Bottles 64 mm across and 225 mm high queue in four lanes on a moving mat. Five equal walls, 72 mm apart, form the lanes. Please design the wall; we use 150 a year.

Lengths run upstream from the point where the next conveyor's walls begin. Heights are above the mat.

- The walls hang on three 12.7 mm cross rods at 222, 872 and 1,532 mm, all 380 mm high. Tubes 30 mm across on the rods space the walls.
- Shaking paddles work from 1,667 mm upstream.
- A light beam runs across the lanes at 917 mm, 164 mm high, and needs a 30 mm window wherever there is metal.

A bottle pushes sideways with up to 10 N. Bottles in the next lane push back, and behind each outer wall a fixed guide rail stands about 1 mm away. Lanes need at least 70 mm clear. Nothing may touch the mat. Drink gets spilled here.

Since neighbouring bottles and the guide rails take the side push, the wall only has to keep the lanes apart. It can be thin: 1.52 mm stainless 304 leaves lanes 70.5 mm wide.

The wall is 1,648 mm long, from 4 to 1,652 mm upstream, which clears the next walls and the paddles. It covers heights from 10 to 145 mm, so it stays off the mat and guides the bottles along more than half their height.

Three tabs rise past the caps to the rods. They are 210 mm wide at the wall and 72 mm at the top, and the broad base steadies the thin sheet. The rod holes are 13 mm, an easy sliding fit, because the spacers set the wall's position.

The light beam passes just above the wall but through the middle tab, so that tab has the 30 mm window. Wall, tabs, holes and window are one flat laser cut, with no welding or folding. The piece is then passivated.

The part in CadQuery (millimetres):

```python
"""Infeed divider.

The part's X runs downstream from its upstream end, 1652 from the next walls; its Y runs up from its lower edge, 10 above the mat.
The constants are places in the machine, where the next walls begin at X = -1178 and the mat lies at a height of 1120.
"""

import cadquery as cq

GAUGE_16 = 1.52
PLATE_5 = 4.76
THIN_ROD = dict(type="round", d=12.7)
BRIDGE_X = (-2710, -2050)
GATE_BRIDGE_X = (-1400, -900)
BRIDGE_TOP = 1518
BRIDGE_ROD_Z = 1500
DIVIDER_FOOT, TAB_BASE, TAB_TOP = 1130, 210, 72
DIVIDERS = {"Infeed divider": (-2830, -1182, 1265, GAUGE_16), "Table divider": (-1178, 714, 1232, PLATE_5)}  # from, to, top, thickness
QUEUE_SWITCH_AT, QUEUE_WINDOW = (BRIDGE_X[1] - 45, 1284), 30  # the queue switch looks through the tabs

piece = "Infeed divider"
tabs = (*BRIDGE_X, GATE_BRIDGE_X[0])
windows = [QUEUE_SWITCH_AT]

start, end, top, thickness = DIVIDERS[piece]
height = top - DIVIDER_FOOT
tab_height = BRIDGE_TOP - DIVIDER_FOOT

outline = [(0, 0), (0, height)]
for x in tabs:
    outline += [
        (x - start - TAB_BASE / 2, height),
        (x - start - TAB_TOP / 2, tab_height),
        (x - start + TAB_TOP / 2, tab_height),
        (x - start + TAB_BASE / 2, height),
    ]
outline += [(end - start, height), (end - start, 0)]

result = (
    cq.Workplane("XY")
    .polyline(outline)
    .close()
    .pushPoints([(x - start, BRIDGE_ROD_Z - DIVIDER_FOOT) for x in tabs])
    .circle(THIN_ROD["d"] / 2 + 0.15)
    .pushPoints([(x - start, z - DIVIDER_FOOT) for x, z in windows])
    .circle(QUEUE_WINDOW / 2)
    .extrude(thickness)
)
```
